The ball screw in our platform's leg is made from 40 mm bar, and its 35 mm bearing journal ends at a step with an R0.4 root. That step is too small a shoulder for the tapered bearing, and a shaft seal must run just there. Design the piece between them, 30 a year.

Datum: the bearing cone's face, Z toward the step, which is at 23.25 mm. A locknut draws cone, your part and step together. The cone wants a shoulder 42 to 43 mm across.

The seal is 45 × 62 × 8 to DIN 3760, with its lip at Z 20.25. It is pushed on from the cone's side. The screw turns at up to 3,333 rpm and pushes with up to 51 kN. Grease must not creep along the journal. Worn parts should come off by hand.

A lip at 3,333 rpm on 45 mm rubs at 7.9 m/s, so the track must be hard and smooth. I turn a sleeve from 16MnCr5, case-harden it and grind bore, track and both faces.

The bore is 35.04 mm, so the sleeve slides on and off by hand. Its upper bore has a 0.5 mm chamfer that clears the step's R0.4 root. That leaves a ring from 36.04 to 40 mm, 236 mm², to take 51 kN at 216 MPa.

At the cone's end the outside tapers at 25° over 3 mm, from 45 to 42.2 mm. This gives the cone the shoulder it wants and leads the seal's lip on without a cut. The lip runs 2.5 mm short of the other chamfer.

A sliding fit would leak, so an O-ring of 35 × 1.5 sits in the cone's end. Its seat, 37.4 mm across and 2.4 long, squeezes it by 20%, and the cone shuts it in.

CAD program (FreeCAD, mm):

```python
"""Shoulder sleeve. The face that bears on the bearing's cone is z = 0."""

import math

import FreeCAD as App
import Part
from FreeCAD import Vector

RUN = 0.04  # the bore's play on the journal, added to the bore's diameter
THRUST_TOP = 336
SHOULDER_D = 45
TAPER = (35, 72, 24.25, 23, 19)  # 32207: bore, outside, width, cone, cup
CAP_H = 16
CAP_SPIGOT = 6
SHIM_T = 1
CAP_Z = THRUST_TOP + SHIM_T
CAP_TOP = CAP_Z + CAP_H
TAPER_MID = CAP_Z - CAP_SPIGOT - TAPER[2]
SLEEVE_Z, SLEEVE_BORE = TAPER_MID + TAPER[3], TAPER[0] + RUN
SLEEVE_L = CAP_TOP - SLEEVE_Z
SLEEVE_BREAK = 0.5
O_SEAT_D = 37.4
O_SEAT_L = 2.4
LIP_RAMP, O_RAMP, RAMP_ANGLE = 3, 0.6, 25  # the lengths of the lead-ins for the seal's lip and the O-ring


def corners_cut(points):
    """A turned outline (diameter, z), with a chamfer at each point that has a third number."""
    out = []
    for k, (d, z, *cut) in enumerate(points):
        for near in (points[k - 1], points[(k + 1) % len(points)]) if cut else ():
            dr, dz = (near[0] - d) / 2, near[1] - z
            out.append((d + 2 * dr * cut[0] / math.hypot(dr, dz), z + dz * cut[0] / math.hypot(dr, dz)))
        out += [] if cut else [(d, z)]
    return out


def section(points):
    """Half the section of a turned piece, to revolve about Z."""
    half = [Vector(d / 2, 0, z) for d, z in corners_cut(points)]
    return Part.Face(Part.makePolygon(half + [half[0]]))


RAMP = 2 * math.tan(math.radians(RAMP_ANGLE))  # on the diameter, for each mm of length
SLEEVE_TURNED = [(O_SEAT_D + RAMP * O_RAMP, 0), (SHOULDER_D - RAMP * LIP_RAMP, 0), (SHOULDER_D, LIP_RAMP), (SHOULDER_D, SLEEVE_L, SLEEVE_BREAK),
                 (SLEEVE_BORE, SLEEVE_L, SLEEVE_BREAK), (SLEEVE_BORE, O_SEAT_L), (O_SEAT_D, O_SEAT_L), (O_SEAT_D, O_RAMP)]

result = section(SLEEVE_TURNED).revolve(Vector(0, 0, 0), Vector(0, 0, 1), 360)
Part.show(result)
```
